- One of two half rings that pull two toothed links of a robot arm together. This one takes the screw heads.
- Datum: the seam's middle is z = 0; the plane between the halves is y = 0.
- The links meet with two lips, 91 mm in diameter. From z = ±2.7 their backs slope at 30° to an 85 mm neck, which runs to z = ±6.5, where shoulders of 116 mm begin.
- The other half has M5 threads at x = ±51.5, 11.5 mm deep. With the clamp tight, 1.0 to 1.5 mm must stay open between the halves.
- A rubber band with a 114 mm seat lies over the ring.
- Load: 150 N m of bending across the seam. The teeth take the twist, 150 N m at the joint's peak; their flanks rise at 30° from the seam.
- Opened in service with a hex key. 30,000 a year.

To keep the toothed faces shut under 150 N m, at a mean radius of 42 mm, the clamp must press them together with 2 × 150 / 0.042 = 7.1 kN. Under the twist the teeth's flanks also push the links apart, without friction by 150 / 0.042 / tan 30° = 6.2 kN, so the clamp needs 13.3 kN in all. Two M5 screws do this through the 30° flanks, by estimate with more than 14 kN; it is to be tested under both loads at once.

Thirty thousand a year suit a forged half ring in 6061-T6, with the groove turned afterwards. The groove's floor is at 46 mm radius, 0.5 mm clear of the lips, and the bore clears the neck by 0.7. So only the flanks touch, and all the screw force goes into them. The ring is 12.4 mm wide in a 13 mm space, and 114 mm across to carry the band.

The split face is cut back 0.65 mm, half of a 1.3 mm gap. The screws pass 5.5 mm holes, and their heads sit in slots 5.6 mm from the middle plane, open to the outside for the key. An M5 × 16 then has 9.75 mm of thread in the other half.

CAD program (OpenSCAD, mm):

```openscad
// Arm clamp half.

$fn = 96;
eps = 0.01;

arm_r = 58;
arm_lip = 45.5;
arm_neck = 42.5;
arm_screw_r = 51.5;
flank = 30;  // slope of teeth and lips
lip_half = 2.7;
clamp_w = 12.4;
clamp_gap = 1.3;
clamp_seat = 5.6;
clear_d = 5.5;
head_d = 9;
chamfer = 0.3;

module clamp_profile() {
    r = arm_r - 1;
    jaw = arm_neck + 0.7;
    root = arm_lip + 0.5;
    half = [
        [r, clamp_w / 2 - chamfer],
        [r - chamfer, clamp_w / 2],
        [jaw, clamp_w / 2],
        for (x = [jaw, root]) [x, lip_half + (arm_lip - x) * tan(flank)]
    ];
    polygon(concat(half, [for (k = [len(half) - 1 : -1 : 0]) [half[k][0], -half[k][1]]]));
}

// A cylinder along +y, starting at height y
module drilled(x, y, d) {
    translate([x, y, 0])
        rotate([-90, 0, 0])
            cylinder(d = d, h = arm_r);
}

difference() {
    intersection() {
        rotate_extrude($fn = 360)
            clamp_profile();
        translate([-arm_r, clamp_gap / 2, -clamp_w])
            cube([2 * arm_r, arm_r, 2 * clamp_w]);
    }
    for (side = [-1, 1]) {
        drilled(side * arm_screw_r, clamp_gap / 2 - eps, clear_d);
        // seats of the heads, open to the outside
        hull()
            for (x = [arm_r, arm_screw_r])
                drilled(side * x, clamp_seat, head_d);
    }
}
```
